Behind the end wall of a crawler's camera box, this part is the nut for a lens bezel with an M32 × 1 thread, screwed in from outside through a 32.3 mm opening. It also carries the camera: a board 32 mm square with holes on a 28 mm square about the same centre, held by M2 × 18 screws through 13 mm spacers and the 1.6 mm board. There is little room to hold it while the bezel is tightened, but a flat steel frame runs 18.0 mm below the thread's centre, along the wall, and reaches 5 mm inward from it. The picture must stay level to about a degree. Loads are light: squeezing the bezel's rubber gasket, 41 mm outside and 36.2 mm inside, from 1 to 0.8 mm pulls on the thread with some 300 N. Build 300 a year.

A round nut would spin, and there is little room to hold it. So it is square, 35.8 mm across. Its lower side lies 0.1 mm above the frame, and it catches there within about one degree, even with the bezel's play in the wall. That also keeps the camera level.

It is laser-cut from 6061-T6 plate, 4.76 mm thick, then bored and tapped. The thickness gives the bezel a little over four turns of thread beyond the lead-in and stays just within the frame's 5 mm. The M2 × 18 screws reach 3.4 mm into it after spacer and board.

The four M2 threads sit in the corners, on the camera's 28 mm square, where about 2.8 mm of metal is left towards the big thread. At the middle of each side the wall is 1.9 mm, enough for 300 N: the thread's wedging stretches it with only some 3 MPa. One side of the bore has a 0.4 mm lead-in.

The model, in OpenSCAD:

```openscad
// Bezel ring.

$fn = 96;

LEAD = 0.4;  // lead-in chamfer of the threaded bore
BEZEL_THREAD = 32;
// square, and close over the frame, which keeps it from turning
RING_W = 35.8;
RING_T = 4.76;
RING_R = 1;
CAMERA_HOLES = 28;

eps = 0.01;

module rounded_square(w, r) {
    offset(r) square(w - 2 * r, center = true);
}

module ring() {
    difference() {
        linear_extrude(RING_T)
            difference() {
                rounded_square(RING_W, RING_R);
                for (x = [-1, 1], y = [-1, 1])
                    translate([x, y] * CAMERA_HOLES / 2)
                        circle(1);  // M2
            }

        // threaded bore with its lead-in
        rotate_extrude()
            polygon([
                [0, -eps],
                [BEZEL_THREAD / 2, -eps],
                [BEZEL_THREAD / 2, RING_T - LEAD],
                [BEZEL_THREAD / 2 + LEAD + eps, RING_T + eps],
                [0, RING_T + eps]
            ]);
    }
}

ring();
```
